Needed: the member that carries the middle finger of a soft robot hand, two a year. It joins the finger's knuckle piece to a metal base at the wrist, and the finger's pull wire runs through it.

All distances run along the member's axis from the base's rear face, which must stay free because a plate bolts flat against it. The base ends at 8.0 mm. The knuckle piece has a seat 8 mm deep with its floor at 67.0 mm; its neck is 9 mm outside. The axis is straight and leans 4° from square to the base. The finger's first joint is 18.5 mm beyond the seat floor.

Inside, leave room for a 1.8 mm liner on the axis and for 0.4 mm sensor leads centred 1.7 mm off it. The wire pulls 68 N, 102 N at peak. A visitor may push sideways with 30 N at the first joint. Silicone is cast round the member, but do not count on it for strength. Keep it light.

The side push decides the section. From the first joint to the base's front face the lever is 67.0 + 18.5 − 8.0 = 77.5 mm, so the moment is 30 × 77.5 = 2,325 N mm.

A stock aluminium tube of 6.35 × 0.9 mm has a section modulus of 18.5 mm³. The stress is 126 MPa, about half the yield strength of 6061-T6. The wire runs on the axis, so its pull only compresses the tube.

The bore is 4.55 mm. The leads reach 1.9 mm from the axis and the bore 2.27, so they pass beside the liner. In the 9 mm neck the tube leaves about 1.3 mm of wall.

I cut it to 66.0 mm. It then fills the knuckle seat, stands 7 mm deep in the base and ends 1 mm short of the rear face, so a slanted end cannot hold the plate off.

Both seats lie on one line, so the tube needs no bend. It is sawn and tumbled, which also takes the burrs off the ends.

The model, in CadQuery:

```python
"""Middle bone. Its z = 0 is the end on the knuckle seat's floor, 67.0 from the base's rear face; z runs toward the base."""

import math
import cadquery as cq


def cos(degrees):
    return math.cos(math.radians(degrees))


ROOT_L = 11
SOCKET_CUP_L = 6.5
SOCKET_WALL = 1
BONE_END_X = 165
KNUCKLE_X = 80.7    # where the first notch lies
SPLAY = 4           # toward the thumb

STRAIGHT_BONE_L = round((BONE_END_X - KNUCKLE_X) / cos(SPLAY) - ROOT_L - SOCKET_CUP_L - SOCKET_WALL, 1)

d = 6.35
wall = 0.9
bore = d - 2 * wall
length = STRAIGHT_BONE_L

tube = cq.Workplane("XY").circle(d / 2).circle(bore / 2).extrude(length)

result = tube
```
